A toy robot's wheel gearbox needs an intermediate gear that slows 3:1 from the gear before it and 2.5:1 to the output gear. Heights are along its axis from the gearbox's seam.

- Teeth: module 0.5, 20°.
- Driven by a 10-tooth acetal pinion, shifted +0.3, 10 mm away, from 0.7 to 3.6. That pinion's own wheel, 15.7 mm across, lies from -1.3 to 0.7.
- Drives a 30-tooth acetal gear, shifted -0.3, 10.5 mm away, from 4.3 to 6.3. When an overload clutch slips, that gear drops by 0.6.
- A spring 4.1 mm across stands on the output axis below 4.3.
- Runs free on a fixed 2 mm steel pin, between bosses at -1.8 and 6.8. The one at 6.8 has a recess round the pin, 4 mm across and 0.5 deep, for the stubs of gates; the other has none.
- Output torque up to 60 mN·m, at about 325 rpm here; greased for life.
- 200,000 a year.

The ratios fix 30 teeth on the wheel and 12 on the pinion, made as one piece. Both mates are acetal, so this gear is PA6: unlike plastics wear each other less, and nylon takes the shocks of a slipping clutch.

60 mN·m at the output puts 60 / 7.5 = 8 N on a pinion tooth. Over 2 mm of width that is 8 / (2 × 0.5 × 0.3) = 27 MPa, which moist PA6 bears only if the tooth roots are rounded. Sharp roots about double the stress in the corners, to some 54 MPa; moist PA6 yields at 40 to 50, so repeated slips of the clutch could crack the teeth there. The roots of wheel and pinion therefore have a radius of 0.15 mm. It leaves about 1.4 times the stress in the corners, 1.4 × 27 = 38 MPa, just below yield. The mates' tips stay 0.12 mm off the floor of the gaps and run clear of the rounded corners. The pinion is shifted +0.3, just enough to avoid undercut at 12 teeth.

The wheel lies from 1.2 to 3.2, wholly within its driver's length. The pinion runs on to 6.6, so the output gear keeps its full width even when it drops.

Below the wheel a 3.8 mm hub reaches -1.6. It passes the neighbouring wheel with 0.25 mm to spare. The 2.15 mm bore turns freely on the pin.

It is injection moulded with the wheel in one mould half and the pinion in the other, and fed evenly round the bore to keep it round. The gates sit on the pinion's end, within 4 mm across, where the boss's recess clears their stubs.

CAD program (build123d, mm):

```python
"""Third gear."""

from functools import cache
from math import acos, cos, pi, radians, sin, tan
from build123d import *

LEAST_DRAFT = 0.5
PIN_BORE = 2.15
MODULE, PRESSURE, BACKLASH, SHIFT = 0.5, 20, 0.1, 0.3
ROOT_R = 0.15  # of the tooth roots; sharp ones would crack when the clutch slips
LARGE_TEETH = 30
LAST_TEETH = 12
GEAR_W = 2
GEAR_HUB_D = 3.8
THIRD_Z = (-1.6, 1.2, 6.6)


def plane_at(plane, x=0, y=0, z=0, flip=False):
    """A plane parallel to another, at a point of it; flip turns it over about its x."""
    return Plane(plane.from_local_coords((x, y, z)), x_dir=plane.x_dir, z_dir=-plane.z_dir if flip else plane.z_dir)


UNDER = plane_at(Plane.XY, flip=True)


def slope(angle):
    return tan(radians(angle))


def turned(profile, on=Plane.XY):
    """An outline of (radius, height) revolved about the plane's normal."""
    with BuildPart() as body:
        with BuildSketch(Plane.XZ):
            with BuildLine():
                Polyline(profile, close=True)
            make_face()
        revolve(axis=Axis.Z)
    return on * body.part


def post(on, d, length, draft=LEAST_DRAFT):
    """A round post, d across on the plane; it narrows along the normal, or widens if the draft is negative."""
    return turned([(0, 0), (d / 2, 0), (d / 2 - length * slope(draft), length), (0, length)], on)


def half_tooth(teeth, shift, r):
    """Half the angle that an involute tooth covers at a radius."""
    pitch_r, angle = MODULE * teeth / 2, radians(PRESSURE)
    roll = acos(min(pitch_r * cos(angle) / r, 1))
    thickness = MODULE * (pi / 2 + 2 * shift * tan(angle)) - BACKLASH / 2
    return thickness / (2 * pitch_r) + tan(angle) - angle - (tan(roll) - roll)


def gear_outline(teeth, shift, phase=0):
    """Involute teeth with rounded roots; phase is the first tooth's angle in pitches."""
    pitch_r = MODULE * teeth / 2
    root, tip = pitch_r + MODULE * (shift - 1.25), pitch_r + MODULE * (shift + 1)
    start = max(root, pitch_r * cos(radians(PRESSURE)))
    flank = [start, start + 0.4 * (tip - start), tip]

    def point(k, way, r):
        angle = 2 * pi * (k + phase) / teeth + way * half_tooth(teeth, shift, r)
        return r * cos(angle), r * sin(angle)

    with BuildLine() as tooth:
        ThreePointArc([point(0, -1, r) for r in flank])
        Line(point(0, -1, tip), point(0, 1, tip))
        ThreePointArc([point(0, 1, r) for r in flank])
        gap = [point(0, 1, root), point(1, -1, root)] if root < start else []
        Polyline(point(0, 1, start), *gap, point(1, -1, start))
    sharp = Face(Wire([edge.rotate(Axis.Z, 360 * k / teeth) for k in range(teeth) for edge in tooth.edges()]))
    return sharp.fillet_2d(ROOT_R, [corner for corner in sharp.vertices() if corner.center().length < root + ROOT_R / 2])


def cluster_gear(pinion_teeth, heights):
    hub, wheel, end = heights
    with BuildPart() as gear:
        with BuildSketch(Plane.XY.offset(wheel)):
            add(gear_outline(LARGE_TEETH, -SHIFT))
        extrude(amount=GEAR_W)
        with BuildSketch(Plane.XY.offset(wheel + GEAR_W)):
            add(gear_outline(pinion_teeth, SHIFT, 0.5))
        extrude(amount=end - wheel - GEAR_W)
        add(post(plane_at(UNDER, z=-wheel), GEAR_HUB_D, wheel - hub, 0))
        add(post(Plane.XY.offset(hub), PIN_BORE, end - hub, 0), mode=Mode.SUBTRACT)
    return gear.part


@cache
def make_third_gear():
    return cluster_gear(LAST_TEETH, THIRD_Z)


result = make_third_gear()
```
